This is the flexible upper body of a jumping robot: a domed gas chamber with three hollow legs around it. Datum: dome centre at the rim plane, z up.

- It unites a stiff frame and three stiff leg tops. The frame has a seat to radius 50, fingers to radius 89, and three spines 11 wide, from z 43 to 50, ending at radius 88.5. The leg tops are centred at radius 124, each with an 18 mm boss, and reach down to z 26.
- Some of the stiff parts must stay bare. Each spine has a 9 mm boss up to z 51 at radius 83, for a screw of the shield, a lattice dome over the robot. Each leg top has a 12.6 mm collar up to z 51, for its air fitting. The seat holds the fuel port and two electrodes, and carries the core, a module with gas, valves and igniter, on a fastener sheet.
- A rolling shell nests in the dome, 179 mm across and 44 high. Its bonded rim tapers from 191 mm across at z 0 to 181 at z 15.
- Each leg takes a shell 40 across and 39 high. Its rim tapers from 48.8 at z 0 to 46 at z 10.
- Pressure is 1 bar in the dome and 0.5 bar in the legs.
- A landing puts 230 N on one leg, which must give way.
- Everything fits a 330 mm circle. Five a year.

One casting joins all four chambers and grips the stiff parts without screws. I use polyurethane rubber of 60 Shore A, cast cold in a printed mould, so that the nylon inside isn't heated and the rims don't shrink.

The dome is 194 mm across and 51 mm high. With the frame, its wall is 4 mm low on the shoulder and 6 mm near the seat. Below the fingers it is rubber alone. The chamber's mouth flares at 19 degrees to match the shell's rim, so the bonded wall has no step. The leg walls are 3 mm, with tapered seats for their shells.

The spines get 1 mm of cover and the leg bosses 1.5 mm, with openings for the screw bosses and the fittings' collars. Between spine and boss the arm is plain rubber, 13 x 9 mm and 26 mm long: that is where a leg bends in a hard landing. A 6 mm web under each arm ties leg to dome. Outside, the legs reach a 300 mm circle.

The model, in FreeCAD:

```python
"""Body skin. The rubber that makes up the rest of the wall, and is all of it at the rims, in the webs and between spines and legs."""

import FreeCAD as App
import Part
from FreeCAD import Vector
from math import asin, cos, degrees, radians, sin, sqrt, tan

LEGS = {"right": 0, "left": 120, "front": 240}
GLUE = 0.1  # bond line
PLAY = 0.3  # round printed pilots and in pockets
DOME_R, DOME_H = 97, 51
SEAT_R = DOME_R - DOME_H
LEG_AT, LEG_R, LEG_H = 124, 26, 48
BOSS_D = 21
ARM_W, ARM_H, WEB_T = 13, 9, 6
ARM_ROUND, ARM_UNDER_ROUND, NECK_BLEND, WEB_BLEND = 1.5, 1, 3, 2
DOME_WALL, LEG_WALL = 4, 3
ROOF_EXTRA, PLINTH_R = 2, 50  # the wall thickens inward toward the arms' roots, and the seat stands proud over them
SCARF_ANGLE = 19  # the chamber flares along a tangent to take the lower shell's lip, so that the wall has no step
BANDS, BAND_ANGLE = (3.0, 2.8, 2.5, 2.1, 1.7, 1.3, 1.0), 9
FINGERS, FINGER_ROOT, FINGER_TIP, FINGER_GAP = 18, 68, 92, 32  # the outer bands are cut into fingers that taper to a tenth of the rim, with a gap under each web
LEG_BANDS, BAND_SLOPE = ((2.0, 31), (1.5, 24), (1.0, 17)), 25  # a leg's crown: thickness, and where its edge aims on the axis
COVER, BOSS_COVER = 1, 1.5  # rubber over an arm's spine and over a leg's boss. The spine ends at the shield's screw: the leg hangs on rubber, and gives way in a landing
PILOT_H = 6
LEG_HEX = 13
INSERT_BOSS_D = 9
ROOF_Z, ROOF_R = DOME_H - DOME_WALL - ROOF_EXTRA, SEAT_R + ROOF_EXTRA
LEG_LIP = (22.2, 24.4, 23, 10)  # bore, outside at root and tip, height
SCREW_AT = 83
UP = Vector(0, 0, 1)


def block(x, y, z):
    """A box between two values on each axis."""
    return Part.makeBox(x[1] - x[0], y[1] - y[0], z[1] - z[0], Vector(x[0], y[0], z[0]))


def rod(start, way, d, length):
    return Part.makeCylinder(d / 2, length, Vector(*start), Vector(*way))


def polyline(*points):
    """Edges through points given as radius and height."""
    return Part.makePolygon([Vector(r, 0, z) for r, z in points]).Edges


def arc(*points):
    """Arc through three points given as radius and height."""
    return Part.Arc(*[Vector(r, 0, z) for r, z in points]).toShape()


def revolve(section):
    return section.revolve(Vector(0, 0, 0), UP, 360)


def dome_section(height):
    """Half section of the dome's outside, open at the plinth, where the skin has no part."""
    top = (PLINTH_R, sqrt(height**2 - (PLINTH_R - SEAT_R) ** 2))
    middle = (SEAT_R + height * cos(radians(45)), height * sin(radians(45)))
    rim = (SEAT_R + height, 0)
    return Part.Face(Part.Wire(polyline(rim, (PLINTH_R, 0), top) + [arc(top, middle, rim)]))


def flare(z):
    """Radius of the chamber's flared mouth at that height."""
    return ROOF_R + ROOF_Z / cos(radians(SCARF_ANGLE)) - z * tan(radians(SCARF_ANGLE))


def chamber_section():
    """Half section of the chamber: roof, shoulder and flare."""
    on = lambda angle: (ROOF_R + ROOF_Z * cos(radians(angle)), ROOF_Z * sin(radians(angle)))
    low, middle, high = on(SCARF_ANGLE), on((SCARF_ANGLE + 90) / 2), (ROOF_R, ROOF_Z)
    return Part.Face(Part.Wire(polyline(low, (flare(0), 0), (0, 0), (0, ROOF_Z), high) + [arc(high, middle, low)]))


def ellipsoid_section(radius, height, edge=0):
    """Half section of a half ellipsoid; an edge cuts it off square to the wall."""
    curve = Part.BezierCurve()
    curve.setPoles([Vector(radius, 0, 0), Vector(radius, 0, height), Vector(0, 0, height)])
    curve.setWeight(2, cos(radians(45)))  # a true quarter ellipse
    section = Part.Face(Part.Wire([curve.toShape()] + polyline((0, height), (0, 0), (radius, 0))))
    if edge:
        below = polyline((0, 0), (LEG_R, 0), (LEG_R, edge + LEG_R * tan(radians(BAND_SLOPE))), (0, edge), (0, 0))
        section = section.cut(Part.Face(Part.Wire(below))).Faces[0]
    return section


def leg_section(inset, edge=0):
    """Half section of what lies so far inside a leg's outer face."""
    return ellipsoid_section(LEG_R - inset, LEG_H - inset, edge)


def at_legs(part):
    """A copy of its own at each leg."""
    return [part.translated(Vector(LEG_AT, 0, 0)).rotated(Vector(0, 0, 0), UP, angle) for angle in LEGS.values()]


def body_outside():
    """Dome, arms, webs and legs as one solid."""
    leg = revolve(leg_section(0).rotated(Vector(0, 0, 0), UP, 180))
    leg = leg.fuse(rod((0, 0, DOME_H), (0, 0, -1), BOSS_D, ARM_H + 1))
    leg = leg.fuse(block((SEAT_R - LEG_AT - 2, 0), (-ARM_W / 2, ARM_W / 2), (DOME_H - ARM_H, DOME_H)))
    leg = leg.fuse(block((SEAT_R - LEG_AT, 0), (-WEB_T / 2, WEB_T / 2), (0, DOME_H - ARM_H)))
    leg = leg.removeSplitter()

    # top edges of arm and boss, without the arm's end
    edges = [e for e in leg.Edges
             if e.CenterOfMass.z > DOME_H - 0.01 and e.CenterOfMass.x > SEAT_R - LEG_AT - 1]
    leg = leg.makeFillet(ARM_ROUND, edges)

    # boss to leg
    edges = [e for e in leg.Edges
             if e.CenterOfMass.x > 0 and DOME_H - ARM_H < e.CenterOfMass.z < LEG_H - 3]
    leg = leg.makeFillet(NECK_BLEND, edges)

    # web to leg
    edges = [e for e in leg.Edges
             if isinstance(e.Curve, Part.BSplineCurve) and abs(abs(e.CenterOfMass.y) - WEB_T / 2) < GLUE]
    leg = leg.makeFillet(WEB_BLEND, edges)

    # lower edges of the arm
    edges = [e for e in leg.Edges
             if isinstance(e.Curve, Part.Line)
             and abs(abs(e.CenterOfMass.y) - ARM_W / 2) < 0.01
             and abs(e.CenterOfMass.z - (DOME_H - ARM_H)) < 0.01]
    leg = leg.makeFillet(ARM_UNDER_ROUND, edges)

    return revolve(dome_section(DOME_H)).fuse(at_legs(leg)).removeSplitter()


def rebate(lip):
    """The tapered seat of a lip: the bond closes as the shell comes home, and is not wiped."""
    _, root, tip, height = lip
    return Part.makeCone(root + GLUE, tip + GLUE, height + GLUE)


def body_rooms():
    """The four chambers, each with the seat for its lower shell."""
    leg = revolve(leg_section(LEG_WALL)).fuse(rebate(LEG_LIP))
    return [revolve(chamber_section())] + at_legs(leg)


def leg_zone():
    """Where a leg's wall is rigid."""
    zone = rod((0, 0, DOME_H - BOSS_COVER), (0, 0, -1), BOSS_D - 2 * BOSS_COVER, ARM_H + 1)
    bands = [revolve(leg_section(LEG_WALL - thickness, edge)) for thickness, edge in LEG_BANDS]
    crown = bands[0].fuse(bands[1]).fuse(bands[2])
    return crown.fuse(zone).fuse(rod((0, 0, DOME_H - BOSS_COVER), (0, 0, 1), LEG_HEX - 0.4, 2 * BOSS_COVER))


def rigid_zone():
    """Where the wall of dome and arms is rigid."""
    inner = DOME_H - DOME_WALL
    on = lambda radius, angle: (SEAT_R + radius * sin(radians(angle)), radius * cos(radians(angle)))

    z, w = DOME_H - ARM_H + COVER, ARM_W / 2 - COVER
    a, b = Vector(SEAT_R, -w, z), Vector(SCREW_AT, -w, z)
    c, d = Vector(SCREW_AT, w, z), Vector(SEAT_R, w, z)
    slot = Part.Wire([
        Part.LineSegment(a, b).toShape(),
        Part.Arc(b, Vector(SCREW_AT + w, 0, z), c).toShape(),
        Part.LineSegment(c, d).toShape(),
        Part.Arc(d, Vector(SEAT_R - w, 0, z), a).toShape(),
    ])
    spine = Part.Face(slot).extrude(Vector(0, 0, ARM_H - 2 * COVER))
    spine = spine.makeFillet(ARM_ROUND - COVER, [e for e in spine.Edges if e.CenterOfMass.z > DOME_H - COVER - 0.01])
    spine = spine.fuse(rod((SCREW_AT, 0, DOME_H - COVER), (0, 0, 1), INSERT_BOSS_D, 2 * COVER))

    core_r, core_h = PLINTH_R + PLAY, DOME_H + 2 * PILOT_H
    angle = degrees(asin((core_r - SEAT_R) / (inner + BANDS[0])))  # where the first band leaves the plinth
    corner = (core_r, core_h)
    edges = polyline((SEAT_R, 0), (0, 0), (0, core_h), corner)
    for k, thickness in enumerate(BANDS):
        radius, end = inner + thickness, (k + 1) * BAND_ANGLE
        start = on(radius, angle)
        edges += polyline(corner, start)
        corner = on(radius, end)
        edges.append(arc(start, on(radius, (angle + end) / 2), corner))
        angle = end
    edges += polyline(corner, (SEAT_R, 0))
    zone = revolve(Part.Face(Part.Wire(edges)))

    gap = Part.Face(Part.makePolygon([
        Vector(FINGER_ROOT, -1, 0),
        Vector(FINGER_TIP, -FINGER_GAP / 2, 0),
        Vector(FINGER_TIP, FINGER_GAP / 2, 0),
        Vector(FINGER_ROOT, 1, 0),
        Vector(FINGER_ROOT, -1, 0),
    ])).extrude(Vector(0, 0, DOME_H))
    zone = zone.cut([gap.rotated(Vector(0, 0, 0), UP, k * 360 / FINGERS) for k in range(FINGERS)])
    return zone.fuse([spine.rotated(Vector(0, 0, 0), UP, turn) for turn in LEGS.values()])


def body_wall():
    return body_outside().cut(body_rooms())


wall, zone, crown = body_wall(), rigid_zone(), leg_zone()
skin = wall.cut(zone).cut(at_legs(crown))

result = skin
Part.show(result)
```
